- Seals a mower's sliding blade-motor cup to the housing floor, against hosing, mud and clippings.
- Datum: the floor's underside, on the cup's axis; distances downward.
- Upper joint: a ring clamps against the floor with a gap of 1.5 mm, from radius 54.6 to 60.7.
- Lower joint: the cup's flat bottom, radius up to 32.5, at 26.4. A shield clamps from below with a gap of 1.5 mm and fills the middle up to radius 26.7.
- The cup, radius 34, moves down 50 mm from there and does not turn. The owner lifts it with a knob, but it sinks only by its own weight, about 10 N with motor and blades, so the seal must add little force.
- Free room: between the cup and radius 54.6.
- Sun seldom reaches it. 60,000 a year.

The lips are 26 mm apart at the top of the stroke and 76 mm at the bottom. A sleeve stretched that far would hold the cup up against its weight, so the length must come from folds.

Folds between radii 36.5 and 53 clear the cup and the ring. The five webs between the end folds are 16.5 mm wide, and the free parts of lip and flange tilt with them. From clamp to clamp the wall runs 121 mm across in all and is about 141 mm long, round the folds. At the bottom of the stroke it needs √(121² + 76²) = 143 mm, so it tilts by about 32° and is 2 mm short. The six folds make that up by moving in or out by 0.2 mm each, which takes 2.4 mm off the 121 mm: √(118.6² + 76²) = 141 mm. Walls of 0.9 mm bend easily: a web, 281 mm round its middle, takes about 12 × 4 MPa × 17 mm⁴ × 8 mm / (16.5 mm)³ = 1.5 N for its share of the stroke. To move a fold by 0.2 mm, with half a web on each side, 18 mm² in section, takes 2π × 4 MPa × 0.2/45 × 18 mm² = 2 N all round, or 1 N from each web, which adds 1 N × tan 32° = 0.6 N to the pull. Folds that stay round must move further, but even 1 mm adds only some 3 N. The pull at full stroke is to be measured on the first mouldings against the cup's 10 N. Closed, the webs lie about 3.5 mm apart and do not touch.

EPDM stands weather and water. It is pressed in a split mould round a core in the closed shape, and is soft enough to strip off.

Lip and flange are 1.2 mm thick, with a 0.8 mm bead toward cup and floor. The 1.5 mm gaps squeeze the 2 mm total by a quarter, so a narrow line does the sealing.

CAD program (CadQuery, mm):

```python
"""Bellows, at the top of the stroke. z points up; the floor's underside is at FLOOR_Z and the cup's bottom at CUP_Z."""

import cadquery as cq

SIDES = (-1, 1)
FLOOR_Z = 129.4
CUP_Z = 103


def outline(corners):
    """A closed wire on XZ through corners (x, z, radius), from a sharp corner to a sharp corner."""
    wire = cq.Workplane("XZ").moveTo(*corners[0])
    for before, corner, after in zip(corners, corners[1:], corners[2:]):
        if len(corner) > 2:
            # the folds turn at right angles, so an arc starts and ends its radius away from the corner
            p, r = cq.Vector(*corner[:2]), corner[2]
            start, end = (p + (cq.Vector(*c[:2]) - p).normalized() * r for c in (before, after))
            wire = wire.lineTo(start.x, start.y).tangentArcPoint((end.x, end.y), relative=False)
        else:
            wire = wire.lineTo(*corner)
    return wire.lineTo(*corners[-1]).close()


BELLOWS_LIP, BELLOWS_GAP, BELLOWS_BEAD = 1.2, 1.5, 0.8
BELLOWS_R, BELLOWS_FLANGE_R, BELLOWS_WALL, BELLOWS_WEBS = (36.5, 53), 60, 0.9, 6


def bellows_profile():
    """The inner and the outer side of the folds, from the lip under the cup to the flange under the floor. Lip and flange each have a bead, and are squeezed by a quarter of their thickness with it."""
    low, high = (z - BELLOWS_GAP + BELLOWS_LIP / 2 for z in (CUP_Z, FLOOR_Z))
    bead = lambda r, z: [(r + d, z + BELLOWS_BEAD * rise) for d, rise in ((-0.9, 0), (-0.4, 1), (0.4, 1), (0.9, 0))]
    sides = []
    for s in SIDES:
        half, side = s * BELLOWS_WALL / 2, []
        level = lambda k: low + (high - low) * k / BELLOWS_WEBS + (-1) ** (k + 1) * s * (BELLOWS_LIP if k in (0, BELLOWS_WEBS) else BELLOWS_WALL) / 2
        for k in range(BELLOWS_WEBS):
            r, turn = BELLOWS_R[1 - k % 2] + half, 1.3 + half * (-1) ** k
            side += [(r, level(k), turn), (r, level(k + 1), turn)]
        if s < 0:
            side = [*bead(28.4, level(0)), *side, *bead(BELLOWS_FLANGE_R - 2.5, level(BELLOWS_WEBS))]
        sides.append([(27, level(0)), *side, (BELLOWS_FLANGE_R, level(BELLOWS_WEBS))])
    return sides


inner, outer = bellows_profile()
bellows = outline(outer + inner[::-1]).revolve(360, (0, 0, 0), (0, 1, 0))

result = bellows
```
